A door closer's arm is driven by an upright spindle, which a rack on the piston turns. Heights count from the spindle's middle and are the same above and below, since the arm may go on either end.

- Rack: module 1.25, 20 degrees, up to 19.8 mm wide. Its reference line is 7.875 mm from the spindle's axis, its tips 6.875 and the floors of its gaps 9.44. One turn must move it 47.1 mm.
- Thrust washers, 12 x 18 x 1, with inner faces at 10.2.
- Needle bearings for a 12 mm shaft, from 11.5 to 21.5; an O-ring 11.5 x 2 at 22.8, slid on from the end.
- Arm: 6 mm thick, with a 9.1 mm square hole, from 28.5 up. An M6 x 12 screw with 3.2 mm of washers clamps it.
- The rack is timed for a tooth in line with the middle of each side of the square.
- Moment up to 36 N m.
- 200,000 a year.

One turn of 47.1 mm is 12 pitches of the rack, so the pinion has 12 teeth. Unshifted, so few would be undercut; a shift of 0.3 avoids that and matches the rack's line. The gear is 20 mm wide, which covers the rack and leaves 0.4 mm of end float between the washers.

At 36 N m the teeth carry 36 / 0.0075 = 4,800 N, and the 9 mm square, hollowed by its thread, sees about 275 MPa in shear. Mild steel would yield there. The spindle is therefore 16MnCr5, with gear and journals case-hardened. The tapped ends are masked from the carbon, but quenched and tempered with the rest: they then yield at about 600 MPa, or 350 in shear. Left annealed, the squares would twist at 36 N m.

The 11.99 mm journals lie below the teeth's 12.6 mm root, so the hob runs out freely and the bearings slide on. A coned neck, 11 mm at its smallest, leads the O-ring over the shoulder of the square.

Each square is 5.7 mm long, 0.3 less than the arm's thickness, so the screw clamps the arm and not the spindle's end.

The part in CadQuery (millimetres):

```python
"""Pinion spindle."""

from math import acos, cos, pi, radians, sin, tan
import cadquery as cq

LEAD_IN = 1
MODULE, TEETH, SHIFT, PRESSURE, BACKLASH, GEAR_W = 1.25, 12, 0.3, 20, 0.1, 20
JOURNAL, JOURNAL_NECK, SQUARE, SQUARE_Z, SQUARE_L, END_M, END_TAPPED, END_DRILLED = 11.99, 11, 9, 28.5, 5.7, 6, 10, 12.5
PITCH_R, RACK_PITCH = MODULE * TEETH / 2, pi * MODULE
TIP_R = PITCH_R + MODULE * (1 + SHIFT)
POINT = tan(radians(31))  # a drill point's height for each mm of radius


def turned(*outline):
    """A solid of revolution about z, from the (diameter, z) corners of its outline."""
    return cq.Workplane("XZ").polyline([(d / 2, z) for d, z in outline]).close().revolve(360, (0, 0, 0), (0, 1, 0))


def tapped(d, pitch, length, depth):
    """A blind thread down from z = 0, in its drilled hole."""
    return turned((0, 1), (d, 1), (d, -length), (d - pitch, -length), (d - pitch, -depth), (0, -depth - (d - pitch) / 2 * POINT))


base, root, angle = PITCH_R * cos(radians(PRESSURE)), TIP_R - 2.25 * MODULE, radians(PRESSURE)
half = (RACK_PITCH / 2 + 2 * SHIFT * MODULE * tan(angle) - BACKLASH) / (2 * PITCH_R) + tan(angle) - angle
flank = [(r, half - tan(acos(base / r)) + acos(base / r)) for r in (base + (TIP_R - base) * (k / 5) ** 1.5 for k in range(6))]
end = SQUARE_Z + SQUARE_L

left = [(r * cos(a), r * sin(a)) for r, a in flank]
right = [(x, -y) for x, y in reversed(left)]
tooth = (
    cq.Workplane("XY")
    .moveTo(0, 0)
    .lineTo(*left[0])
    .spline(left[1:], includeCurrent=True)
    .threePointArc((TIP_R, 0), right[0])
    .spline(right[1:], includeCurrent=True)
    .close()
    .extrude(GEAR_W / 2)
)

# one end of the spindle, from the middle of the gear up
spindle = cq.Workplane("XY").circle(root).extrude(GEAR_W / 2)
for k in range(TEETH):
    spindle = spindle.union(tooth.rotate((0, 0, 0), (0, 0, 1), k * 360 / TEETH))
spindle = spindle.union(cq.Workplane("XY").circle(JOURNAL / 2).extrude(end).edges(">Z").chamfer(0.6))
spindle = spindle.cut(
    cq.Workplane("XY", origin=(0, 0, SQUARE_Z)).circle(JOURNAL).rect(SQUARE, SQUARE).extrude(SQUARE_L)
)

# a neck takes the edge off the square's shoulders, and leads the seal onto the journal
neck = turned((JOURNAL_NECK, -SQUARE_L), *[(2 * JOURNAL - JOURNAL_NECK, s * 2 * LEAD_IN - SQUARE_L) for s in (1, -1)])
spindle = spindle.cut(neck.translate((0, 0, end)))
spindle = spindle.cut(tapped(END_M, 1, END_TAPPED, END_DRILLED).translate((0, 0, end)))

result = spindle.mirror("XY", union=True)
```
